Four driven wheels on each of 100 robots a year need a part that joins wheel to axle, 400 in all. From the axle's 25 mm shoulder outward, the axle is stainless steel, 19.98 mm in diameter and 42 mm long, with a 6 × 6 × 25 mm key centred at 19 mm, 3.5 mm of it sunk in the axle, and an M8 thread in its end; the wheel's disc starts at 32 mm, is 8 mm thick, and has a 34 mm bore and five 6.6 mm holes on a 54 mm circle. The drive gives up to 45 N m, a hard landing puts 1.6 kN on the tyre, whose middle is at 19 mm, and road water reaches everything.

The part must centre the wheel, pass 45 N m and come off for service. It is round but for one keyway, so I turn it from 6061 bar from both ends, broach the keyway and tap the flange.

The 20 mm bore slides on the axle with 0.02 mm of play. Left bare, it misses the need to come off for service: road water in that gap corrodes 6061 against stainless steel until the hub seizes. So I have bore and keyway coated with metal-free anti-seize paste each time the hub goes on. It keeps the water out of the gap, and costs no torque, as the key alone carries the 45 N m. The part is 44 mm long, 2 mm more than the axle, so that a cap under the M8 screw clamps it against the shoulder. The key's side stands 2.5 mm into the hub over 19 mm of straight length: 45 N m at 11.25 mm is 4,000 N, or 84 MPa, which 6061-T6 takes.

A 33.95 mm pilot centres the wheel, so the screws only clamp. The flange is 70 mm across and 10 mm thick, which gives the five M6 threads 10 mm of length. Towards the shoulder the body narrows to 36 mm, and a cone leads from it into the flange.

The part in CadQuery (millimetres):

```python
"""Hub. z runs outward along the axle, whose shoulder is at z = 62."""

import cadquery as cq

LEAD_IN = 0.5
WEB_Z = 94
SPOKES = 5
WHEEL_PCD, HUB_PILOT = 54, 34
COLLAR_Z = 62
HUB_END = 106
AXLE_KEYS = ((5, 5, 20, 3, 16, -20), (6, 6, 25, 3.5, 20, 81))  # width, height, length, depth, shaft, place


def make_hub():
    """Bore and keyway are coated with metal-free anti-seize paste each time it goes on the axle."""
    pilot, flange = HUB_PILOT / 2 - 0.025, WEB_Z - 10
    width, height, _, depth, shaft_d, _ = AXLE_KEYS[1]
    hub = (
        cq.Workplane("XZ")
        .polyline([
            (10, COLLAR_Z + LEAD_IN), (10 + LEAD_IN, COLLAR_Z), (18, COLLAR_Z),
            (18, flange - 3), (21, flange), (35, flange), (35, WEB_Z), (pilot, WEB_Z),
            (pilot, HUB_END - 1), (pilot - 1, HUB_END), (10, HUB_END),
        ])
        .close()
        .revolve(360, (0, 0), (0, 1))
    )
    keyway = cq.Workplane("XY").box(
        shaft_d / 2 - depth + height + 0.3, width, 2 * HUB_END, centered=(False, True, True)
    )
    holes = (
        cq.Workplane("XY", origin=(0, 0, WEB_Z))
        .polarArray(WHEEL_PCD / 2, 36, 360, SPOKES)
        .circle(6 / 2)
        .extrude(-10)
    )
    return hub.cut(keyway).cut(holes)


result = make_hub()
```
